- Closes the middle of a three-jaw gripper's front and stops its cam at the forward end.
- Datum: the housing's front face and axis. The recess for it is 35.4 mm across and 2 mm deep, with three M3 threads at radius 13, midway between the jaws. Nothing may stand proud, since parts are gripped right in front.
- Jaws at 120°: necks 9.99 mm wide, inner ends 11 mm from the axis when closed and 10.5 at the stop. Their feet are 17.6 wide and pass behind, from 5.7 mm deep.
- The cam strikes its rear face, 2 mm deep, with up to 850 N.
- Dry workshop, fingers and parts rubbing past.
- 3,000 a year, with no money for a press tool.

With no press tool to pay for, a flat part is best laser-cut, here from 2 mm stainless 304, which fills the recess flush and needs no paint that parts would rub off. It's 34.8 mm across in a 35.4 mm recess, so the laser's scatter doesn't matter; nothing is centred by this plate.

Three notches 10.8 mm wide start 9.7 mm from the axis. They leave 0.4 mm on each side of a jaw's neck and 0.8 mm at its inner end when the jaw is at its stop. The feet pass behind the plate.

The holes are countersunk to 6.3 mm so that the screw heads sit flush with the face. A cam at a stall pushes 850 / 3 = 283 N on each M3, or 56 MPa on its stress area of 5 mm².

CAD program (build123d, mm):

```python
"""End plate."""

from math import cos, radians, sin
from build123d import *

JAW_ANGLES = (0, 120, 240)
END_PLATE_D, END_PLATE_T = 34.8, 2  # 35, less room for the laser's scatter
NOTCH_W, NOTCH_IN, NOTCH_R = 10.8, 9.7, 0.3  # 10.4 wide, and room for the laser's scatter
END_SCREW_R = 13
END_SCREWS = [(-END_SCREW_R * sin(radians(a + 60)), END_SCREW_R * cos(radians(a + 60))) for a in JAW_ANGLES]
END_HOLE_D, END_SINK_D = 3.5, 6.3

with BuildPart() as plate:
    with BuildSketch() as outline:
        Circle(END_PLATE_D / 2)
        with PolarLocations(NOTCH_IN, len(JAW_ANGLES), start_angle=90):
            RectangleRounded(END_PLATE_D, NOTCH_W, NOTCH_R, align=(Align.MIN, Align.CENTER), mode=Mode.SUBTRACT)
    extrude(outline.sketch, amount=END_PLATE_T, dir=(0, 0, -1))
    with Locations(*END_SCREWS):
        CounterSinkHole(END_HOLE_D / 2, END_SINK_D / 2, counter_sink_angle=90)

result = plate.part
```
